A drag chain brings cables to a router's moving head. Its moving end needs a firm seat beside the head's cover, and the cover must lift off without disturbing it.

Datum: the top of the head's shelf (height 0), the plane of the cover's side (x = 0, outward positive), and the chain's centreline.

- The chain's end foot rests at x = 66, 155 mm up, sloping down outward by 11°. It has two M5 screws, 12 mm either side of the centreline, driven from above.
- The cover is cut away from 59 mm in front of the centreline backward, up to 236 mm high. Its back, 16 mm behind the centreline, stays closed from x = -13 inward, down to 7 mm above the shelf.
- The shelf is aluminium, 20 mm thick. It ends at x = -30 and 11 mm behind the centreline. A gear case stands on it from x = -63 inward.
- Load: 60 N down and 60 N sideways as the head reverses.
- 200 a year.

One strip of 6 mm S235 plate with two bends makes foot, upright and seat. The upright's outer face lies in the plane of the cover's side, so the cover lifts off past it.

The seat slopes by the chain's own 11°, so the first link lies flat without a wedge. Its two M5 threads are cut straight into the plate; 6 mm gives seven turns, which saves loose nuts under the chain.

The strip is 82 mm wide and starts 2 mm behind the cover's cut edge. The shelf ends 30 mm inside the upright's face, so the foot bends most at that edge: 60 x 96 + 60 x 155 = 15,100 N mm, or 31 MPa, far below the 235 MPa at which the steel yields. Foot and upright together give about 0.6 mm at the seat, so the chain's jerks hardly move it.

The foot reaches 58 mm inward, 5 mm short of the gear case, and passes under the cover's back with 1 mm to spare. Two 9 mm holes, 45 mm in from the upright's face and 28 mm apart, take M8 screws into the shelf. Laser cutting, bending and tapping come first, then powder coating with the threads masked.

The part in CadQuery (millimetres):

```python
"""Chain bracket. Stands on the shelf and carries the X chain's moving end; origin on the shelf's top, flush with the head cover's side."""

import math
import cadquery as cq

CLEAR = {4: 4.5, 5: 5.5, 6: 6.6, 8: 9, 10: 11, 12: 13.5}
LEG_H = 280
WALL_TUBE = 100
WINDOW_H = 205
WALL_H = 2 * WALL_TUBE + WINDOW_H
WALL_TOP = LEG_H + WALL_H
HG30 = dict(w=28, h=26, pitch=80, screw=8, seat=(14, 12), block=60, length=97, top=45, floor=6, square=40)
Y_SEAT = (36, 15)
Y_RAIL_Z = WALL_TOP + Y_SEAT[1]
RACK_DROP = 55
CARRIAGE_T, CARRIAGE_Z = 20, Y_RAIL_Z + HG30["top"]
CARRIAGE_TOP = CARRIAGE_Z + CARRIAGE_T
FOOT_T = 20
BEAM_H = 280
BEAM_Z = CARRIAGE_TOP + FOOT_T
BEAM_TOP = BEAM_Z + BEAM_H
X_RACK_SEAT = (20, 20)
X_RACK_Z = BEAM_TOP + X_RACK_SEAT[1]
SHELF_TOP = X_RACK_Z + RACK_DROP
HEAD_W = 270
HEAD_NOTCH = (88, 1400, 1376)  # the rear right corner is open beyond this x and y, up to this z
LINK = 70
LINK_FOOT = 30
LINK_HOLES = (-12, 12)
X_CHAIN_Y, X_CHAIN_START = 1459, (172, 1331)
X_CHAIN = [-11, -13, -18, -18, -18, -21, -21, -35, -88, -148] + [-180] * 7
CHAIN_BRACKET_T, CHAIN_BRACKET_Y, CHAIN_BRACKET_SCREWS = 6, (HEAD_NOTCH[1] + 2, 1484), [(90, 1430), (90, 1458)]

X_CHAIN_FOOT = (
    cq.Location((X_CHAIN_START[0], X_CHAIN_Y, X_CHAIN_START[1]))
    * cq.Location((0, 0, 0), (0, 1, 0), -X_CHAIN[0])
    * cq.Location((LINK / 2, 0, -LINK_FOOT))
)

t, tilt, origin = CHAIN_BRACKET_T, math.radians(X_CHAIN[0]), cq.Vector(HEAD_W / 2, X_CHAIN_Y, SHELF_TOP)
slope = math.tan(tilt)
foot = cq.Vector(*X_CHAIN_FOOT.toTuple()[0]) - origin
screws = [(x - origin.x, y - origin.y) for x, y in CHAIN_BRACKET_SCREWS]
path = [(foot.x + 14, foot.z + 14 * slope), (-t, foot.z - (foot.x + t) * slope), (-t, t), (screws[0][0] - 13, t)]
far = [
    (path[0][0] + t * math.sin(tilt), path[0][1] - t * math.cos(tilt)),
    (0, foot.z - foot.x * slope - t / math.cos(tilt)),
    (0, 0),
    (path[3][0], 0),
]

# Sheet of thickness t, bent at each corner to an inside radius of t
back, width = CHAIN_BRACKET_Y[1] - X_CHAIN_Y, CHAIN_BRACKET_Y[1] - CHAIN_BRACKET_Y[0]
bracket = cq.Workplane("XZ", origin=(0, back, 0)).polyline(path + far[::-1]).close().extrude(width)
for (x, z), radius in [(path[1], 2 * t), (far[1], t), (path[2], t), (far[2], 2 * t)]:
    corner = cq.selectors.NearestToPointSelector((x, back - width / 2, z))
    bracket = bracket.edges("|Y").edges(corner).fillet(radius)

link_holes = (
    cq.Workplane(cq.Plane(origin=foot, xDir=(0, 1, 0), normal=(slope, 0, -1)))
    .pushPoints([(y, 0) for y in LINK_HOLES])
    .circle(5 / 2)
    .extrude(t)
)
screw_holes = cq.Workplane("XY").pushPoints(screws).circle(CLEAR[8] / 2).extrude(t)

result = bracket.cut(link_holes).cut(screw_holes)
```
